When a sprinkler's turret reaches the end of its arc, this piece is pushed over and throws the reversing rocker. Heights are from the deck, positions from the turret's axis. It turns 27° each way round a rotating tube 12.2 mm across, in a recess 15.9 mm across and 1 mm deep. Tabs on the turret pass at 17 to 18.9 mm radius, their tips 5.7 mm up, and push with about 12 N near 270°. From the other side they show ramps, under which the piece must give way. An anvil there, 6.2 mm high, reaches 17.5° each way. Two strip springs, 4.8 mm wide, need round pivots 8.3 mm out at 0 and 180°. The rocker has two horns with round ends 4.6 mm wide, 5.4 to 7.4 mm up. At one end of its swing they are centred on (13.0, 3.5) and (-9.7, -0.1), mirrored at the other; they may be pushed only after the springs pass centre. Wet; 200,000 yearly.

The piece must be stiff against a sideways push and soft against a downward one. A flat dog does both: 1 mm thick, 4 mm wide at its tip and spreading as a triangle to 23 mm at its root. Its top is 7.4 mm up, so the tabs catch it by 1.7 mm. Its underside is 0.2 mm above the anvil, which backs it in mid swing. At either end of the swing it is clear of the anvil and can duck under a ramp. A gap round the hub leaves it free to bend.

Acetal suits the repeated bending and slides wet on the tube. The hub is a ring with a wall of 1.5 mm, sunk 1 mm into the recess, with two round seats of 1 mm for the springs.

The dog is rooted on two wings, 2.2 mm thick, whose edges lie 3 mm from the axis. With these edges the far horn is met about 2° past centre, so the springs are already driving when the rocker starts to move.

The part in FreeCAD (millimetres):

```python
"""Shift plate. Its wings meet the rocker's horns only once the springs are past centre.

The dog is a thin three-cornered plate, rooted on the wings: stiff against a tab's push, soft under its ramp."""

from math import acos, atan2, cos, degrees, radians, sin

import FreeCAD as App
import Part
from FreeCAD import Vector

DRAFT = 0.009  # half a degree, as a slope
PLAY = 0.1  # running clearance a side
CROWN_Z = 133.6
SEAL_T = 1
WASHER_T = 1.5
ARC_HUB_H = 3.8
WEB_T = 1.5
REVERSER_H = 18.4
WEB_Z = CROWN_Z - SEAL_T - WASHER_T - ARC_HUB_H
DECK_Z = WEB_Z - WEB_T - REVERSER_H
PIVOT = Vector(0, 12, 0)
ROCK = 9
THROW = 27
ARM_Z = 5.4
ARM_T = 2
HORN_R = 11.6
HORN_W = 4.6
HORN_END = 8
WING_OFFSET = 3
SHIFT_R = 7.7
SHIFT_SINK = 1
DOG_Z = ARM_Z + ARM_T
DOG_W = 4
DOG_T = 1
DOG_ROOT = -5.2
DOG_ROOT_W = 23
NOTCH_R = 8.3
NOTCH_D = 1
TAIL_R = 6.2
MOVABLE_R = 18.05
TAB_T = 0.85


def polar(radius, angle):
    return Vector(radius * cos(radians(angle)), radius * sin(radians(angle)), 0)


def bearing(way):
    return degrees(atan2(way.y, way.x))


horn = polar(HORN_R, HORN_END) - PIVOT
HORN_AT = PIVOT + polar(horn.Length, bearing(horn) + ROCK)
WING_FACING = bearing(HORN_AT) + degrees(acos((WING_OFFSET + HORN_W / 2 + 0.05) / HORN_AT.Length)) - THROW


def pins(diameter, z0, z1):
    """A round pin, or hole, from z0 up to z1."""
    return Part.makeCylinder(diameter / 2, z1 - z0, Vector(0, 0, z0))


def prism(points, z0, z1):
    """A straight-sided plate from z0 up to z1."""
    corners = [Vector(x, y, z0) for x, y in points]
    outline = Part.makePolygon(corners + corners[:1])
    return Part.Face(outline).extrude(Vector(0, 0, z1 - z0))


def tail_at(z):
    """The radius of the drive shaft's tail, at a height above the deck."""
    return TAIL_R - (WEB_Z - DECK_Z - z) * DRAFT


facing = polar(1, WING_FACING)
wing_tip = (WING_OFFSET - DOG_ROOT * facing.y) / facing.x

notch = prism([(-1.5, -1.5), (0, -1.3), (0, 1.3), (-1.5, 1.5)], 0, ARM_Z - 0.2)
notch = notch.cut(pins(NOTCH_D, 0, ARM_Z - 0.2)).translated(Vector(NOTCH_R, 0, 0))

wings = prism(
    [(-wing_tip, DOG_ROOT), (wing_tip, DOG_ROOT), (0, WING_OFFSET / facing.y)],
    ARM_Z - 0.2,
    DOG_Z,
)

dog = prism([(-DOG_ROOT_W / 2, DOG_ROOT), (0, -16), (DOG_ROOT_W / 2, DOG_ROOT)], DOG_Z - DOG_T, DOG_Z)
dog = dog.fuse(Part.makeBox(DOG_W, 8, DOG_T, Vector(-DOG_W / 2, -16 - 8 / 2, DOG_Z - DOG_T)))
dog = dog.common(pins(2 * (MOVABLE_R + TAB_T), DOG_Z - DOG_T, DOG_Z))
dog = dog.cut(pins(2 * (SHIFT_R + 1), DOG_Z - DOG_T, DOG_Z))

result = pins(2 * SHIFT_R, -SHIFT_SINK, ARM_Z - 0.2)
result = result.multiFuse([notch, notch.rotated(Vector(0, 0, 0), Vector(0, 0, 1), 180), wings, dog])
result = result.cut(pins(2 * (tail_at(DOG_Z) + PLAY), -SHIFT_SINK, DOG_Z)).removeSplitter()
Part.show(result)
```
